In a servo motor the rear ball bearing, 15 × 35 × 11 mm, fixes the shaft lengthwise, and this part must hold its outer ring back in the rear bracket. Take the ring's front face as datum. A shim 1 mm thick, 25 mm inside and 34.9 mm outside, lies on it, and the bracket's boss ends 0.95 mm in front of it. The shim is picked at assembly to keep that step of 0.05 mm, since the bearing may be up to 0.12 mm narrower than its nominal width. The bracket has four 3.4 mm holes, equally spaced on a 43 mm circle, for M3 screws driven from behind; their tips reach 5.5 mm in front of the datum. The ring measures 28.6 mm inside, and the turning inner ring 21.4 mm outside. Laced winding ends, 52.9 mm across inside, begin 3.2 mm in front of the datum. Thrust is up to 147 N forward, at 4000 rpm, and 6,000 motors a year need one each.

The screws come from behind, and a loose nut beside the winding would be a risk, so the part is its own nut. A flat steel ring with four M3 threads does that. At 3 mm thick, it gives each screw six turns of thread, and the screw tips stand out by 1.5 mm.

The 29 mm bore keeps the clamping force on the outer ring and well clear of the turning one. The outside is 50 mm, which leaves 2 mm of metal beyond the thread holes and about 1.4 mm to the winding's lacing. The shim stands 0.05 mm proud of the boss, so the plate presses on the bearing before it can touch the bracket.

The bore and the outside are cut from S355 sheet in one stroke. The four thread holes, 2.5 mm before tapping, are narrower than the sheet is thick and lie close to the edge, so they are drilled, not pierced, and tapped in a jig. The plate is then zinc plated. Thrust adds only 37 N to each screw.

The model, in CadQuery:

```python
"""Bearing plate. z = 0 is its front face, 4 mm in front of the datum (the bearing outer ring's front face); z runs rearward."""

import math
import cadquery as cq

M3 = 3
PLATE_D = 50
PLATE_T = 3
PLATE_BORE = 29
PLATE_PCD = 43
BASE_SCREW_ANGLE = 20


def polar(radius, angle):
    return radius * math.cos(math.radians(angle)), radius * math.sin(math.radians(angle))


def ring_of(radius, count, start=0):
    return [polar(radius, start + 360 * k / count) for k in range(count)]


PLATE_SCREWS = ring_of(PLATE_PCD / 2, 4, BASE_SCREW_ANGLE + 45)

plate = (
    cq.Workplane("XY")
    .circle(PLATE_D / 2)
    .circle(PLATE_BORE / 2)
    .pushPoints(PLATE_SCREWS)
    .circle(M3 / 2)
    .extrude(PLATE_T)
)

result = plate
```
